A floor robot tows its squeegee from an upright swing pin. This arm joins the pin to the squeegee's yoke, limits the swing, and centres the squeegee as it rises.

Datum: the pin's axis at floor level, squeegee down.

- Pin: a 13.8 spigot, 8 long, below a shoulder 139 up.
- Yoke: flat top 70 up, with room for the arm to stand 154 to 162 behind the pin, up to 86 each side.
- Two fixed round guides, 25 in diameter, lie fore and aft 93 to each side, 128 up, from 132 to 172 behind the pin.
- Swing: 15° each way when down; within 1° of centre when lifted by 40.
- Motors stand 72 to each side of the pin; a lug passes 39 ahead of it.
- Drag: up to 230 N at the floor.
- Constantly wet with dirty, alkaline water.
- 3,000 a year.

Any coating would soon rub through where the arm meets the guides, so it is bare stainless 304. It is 8 mm thick, laser-cut, bent once, and passivated after pin and yoke are welded on.

The level part is 80 mm wide and ends 22 mm ahead of the pin, clear of motors and lug. A 14 mm hole takes the spigot. Drag at the floor gives 230 N × 135 mm = 31 N m, or 44 N/mm² across the section at that hole.

The upright does the steering. Near the bend it is 80 mm wide, so it meets a guide at 15° of swing. Further down it widens at about 45° to 164 mm. As the squeegee rises, these slopes come up between the guides and push it to the middle. At 40 mm of lift about 1 mm remains on each side, which is half a degree. No spring or latch is needed. The wide foot also gives a long weld on the yoke.

The model, in FreeCAD:

```python
"""Squeegee arm. Its upright widens downward between the two guides: they stop the swing, and centre the squeegee as it is lifted.

The origin is on the floor, 272 behind the pin's axis; y points forward, z up.
"""

import math
import FreeCAD as App
import Part
from FreeCAD import Vector


def polar(r, degrees):
    return r * math.cos(math.radians(degrees)), r * math.sin(math.radians(degrees))


THICK = 8
DECK_Y = 272
SWING_SPIGOT = 14
ARM_Z, ARM_W, ARM_DROP_Y, CAM_W, CAM_Z = 131, 80, 118, 164, 80
BAR_Z = 27
BAR_H = 18
BAR_TOP = BAR_Z + BAR_H
LUG_H = 8
CUSHION_H = 9
LUG_TOP = BAR_TOP + LUG_H
YOKE_Z = LUG_TOP + CUSHION_H
YOKE_TOP = YOKE_Z + THICK


def symmetric(corners):
    return corners + [(-x, y) for x, y in reversed(corners)]


bend = ARM_DROP_Y + THICK
end = DECK_Y + 22

# Top plate, with its front corners rounded
top = Part.makeBox(ARM_W, end - bend, THICK, Vector(-ARM_W / 2, bend, ARM_Z))
corners = [e for e in top.Edges
           if abs(e.CenterOfMass.y - end) < 1e-4 and abs(e.CenterOfMass.z - ARM_Z - THICK / 2) < 1e-4]
top = top.makeFillet(20, corners)
top = top.cut(Part.makeCylinder(SWING_SPIGOT / 2, THICK + 2, Vector(0, DECK_Y, ARM_Z - 1)))

# A bend of inside radius THICK and its straight leg
leg = 2
centre_z = ARM_Z - THICK
root = centre_z - leg


def on_bend(r, degrees):
    y, z = polar(r, degrees)
    return Vector(-ARM_W / 2, bend + y, centre_z + z)


outside = [on_bend(2 * THICK, a) for a in (90, 135, 180)]
inside = [on_bend(THICK, a) for a in (180, 135, 90)]
down = Vector(0, 0, -leg)
section = Part.Wire([
    Part.Arc(*outside).toShape(),
    Part.makeLine(outside[-1], outside[-1] + down),
    Part.makeLine(outside[-1] + down, inside[0] + down),
    Part.makeLine(inside[0] + down, inside[0]),
    Part.Arc(*inside).toShape(),
    Part.makeLine(inside[-1], outside[0]),
])
flange = Part.Face(section).extrude(Vector(ARM_W, 0, 0))

# Upright
points = [Vector(x, ARM_DROP_Y, z)
          for x, z in symmetric([(CAM_W / 2, YOKE_TOP), (CAM_W / 2, CAM_Z), (ARM_W / 2, root)])]
upright = Part.Face(Part.makePolygon(points + points[:1])).extrude(Vector(0, -THICK, 0))

result = top.multiFuse([flange, upright]).removeSplitter()
Part.show(result)
```
